- Holds the fixed outer race of a turntable bearing on top of a column. Heights count from the column's top face.
- Column: 200 mm outside, 180 bore, eight M4 threads on a 189 mm circle, the first at 22.5°.
- Bearing: outer race 160 mm diameter, 15 wide, from -12 to +3. The race is split and must be clamped endwise. Its inner race begins at 144.9 mm diameter.
- A clamp ring pushes the race up from below. Its twelve M4 screws stand on a 169 mm circle, the first at 15°, and its shoulder lies at -14.2.
- A turning hub of 137 mm diameter passes through the middle; a turning plate lies above, underside at +9.
- Loads: about 290 N down, with the drive that hangs from the clamp ring, 55 N·m tilting, 110 N·m peak drive reaction.
- Dry room with carton dust. 300 a year.

The race has to sit true to the column and be gripped between two faces. I turn the housing from thick 6061-T6 tube, with the 160 mm seat and the 179.5 mm spigot that enters the column cut in the same chucking, so they share an axis. The spigot has 0.25 mm of play all round in the column's bore and centres the race only to that, which is enough, since the drive hangs from the clamp ring and shifts with the race. The flange's underside, cut in that chucking too, sets the race square.

The race stops against a lip 5 mm thick with a 152 mm bore, which touches only the outer race and clears the hub by 7.5 mm all round. The lower face lies at -14, leaving 0.2 mm to the clamp's shoulder, so the screws load the race and not the housing.

An 8 mm flange rests on the column and leaves 1 mm under the turning plate as a narrow dust gap. The eight column screws are sunk so that nothing enters that gap. At peak torque each carries 110 / 0.0945 / 8 = 146 N sideways. The twelve clamp threads are 11 mm deep in the 9.75 mm wall.

CAD program (build123d, mm):

```python
"""Bearing housing. It is drawn from its lower face, z = 0, which lies 14 mm below the column's top face; COLUMN_TOP, RING_TOP and HOUSING_Z count from the bench."""

from math import cos, radians, sin
from build123d import *

LEAD = 0.4  # lead-in of the bearing's seat, and chamfer of the flange's edges
PITCH = {2.5: 0.45, 3: 0.5, 4: 0.7, 5: 0.8, 6: 1.0}
TAP_DRILL = {2.5: 2.05, 3: 2.5, 4: 3.3, 5: 4.2, 6: 5.0}
CLEAR = {2.5: 2.9, 3: 3.4, 4: 4.5, 5: 5.5, 6: 6.6}
HEAD_ROOM = {2.5: (5, 2.7), 4: (8, 4.5), 5: (10, 6), 6: (11, 6.5)}  # counterbore: diameter, depth


def polar(radius, angle, centre=(0, 0)):
    return centre[0] + radius * cos(radians(angle)), centre[1] + radius * sin(radians(angle))


def ring_of(count, radius, start=0, centre=(0, 0)):
    return [polar(radius, start + 360 * k / count, centre) for k in range(count)]


FOOT_T = 12
COLUMN_D = 200
COLUMN_H = 274
COLUMN_TOP = FOOT_T + COLUMN_H
SPIGOT_D = 179.5
COLUMN_SCREWS = ring_of(8, 94.5, 22.5)
RING_D = 160
RING_TOP = 289
OUTER_LAND = 152
HOUSING_Z, HOUSING_FLANGE = 272, 8
OUTER_CLAMP_SCREWS = ring_of(12, 84.5, 15)
CLAMP_THREAD = 11
DOWN = (Align.CENTER, Align.CENTER, Align.MAX)
CUT = Mode.SUBTRACT


def on_z(points, z, way=1):
    return [Location(Plane((x, y, z), (1, 0, 0), (0, 0, way))) for x, y in points]


def drilled(places, d, depth):
    with Locations(*places):
        Cylinder(d / 2, depth, align=DOWN, mode=CUT)


def tapped(places, d, depth):
    """A blind thread; its core hole runs three pitches further."""
    drilled(places, d, depth)
    drilled(places, TAP_DRILL[d], depth + 3 * PITCH[d])


def counterbored(places, d, depth):
    drilled(places, CLEAR[d], depth)
    drilled(places, *HEAD_ROOM[d])


def spun(profile):
    """A body of revolution about Z from its (radius, z) corners."""
    return revolve(Plane.XZ * outline(profile), Axis.Z)


def outline(points):
    """A polygon; a third number rounds that corner."""
    with BuildSketch() as s:
        area = sum(a[0] * b[1] - a[1] * b[0] for a, b in zip(points, [*points[1:], points[0]]))
        Polygon(*[p[:2] for p in (points if area > 0 else points[::-1])], align=None)
        for x, y, r in (p for p in points if len(p) > 2 and p[2]):
            fillet(s.vertices().sort_by_distance((x, y, 0))[0], r)
    return s.sketch


HOUSING_H, HOUSING_STEP = COLUMN_TOP + HOUSING_FLANGE - HOUSING_Z, COLUMN_TOP - HOUSING_Z
HOUSING_OUT = [(SPIGOT_D / 2 - 1, 0), (SPIGOT_D / 2, 1), (SPIGOT_D / 2, HOUSING_STEP), (COLUMN_D / 2 - LEAD, HOUSING_STEP),
               (COLUMN_D / 2, HOUSING_STEP + LEAD), (COLUMN_D / 2, HOUSING_H - LEAD), (COLUMN_D / 2 - LEAD, HOUSING_H)]
HOUSING_IN = [(OUTER_LAND / 2, HOUSING_H), (OUTER_LAND / 2, RING_TOP - HOUSING_Z), (RING_D / 2, RING_TOP - HOUSING_Z), (RING_D / 2, LEAD), (RING_D / 2 + LEAD, 0)]

with BuildPart() as housing:
    spun(HOUSING_OUT + HOUSING_IN)
    counterbored(on_z(COLUMN_SCREWS, HOUSING_H), 4, HOUSING_FLANGE)
    tapped(on_z(OUTER_CLAMP_SCREWS, 0, -1), 4, CLAMP_THREAD)

result = housing.part
```
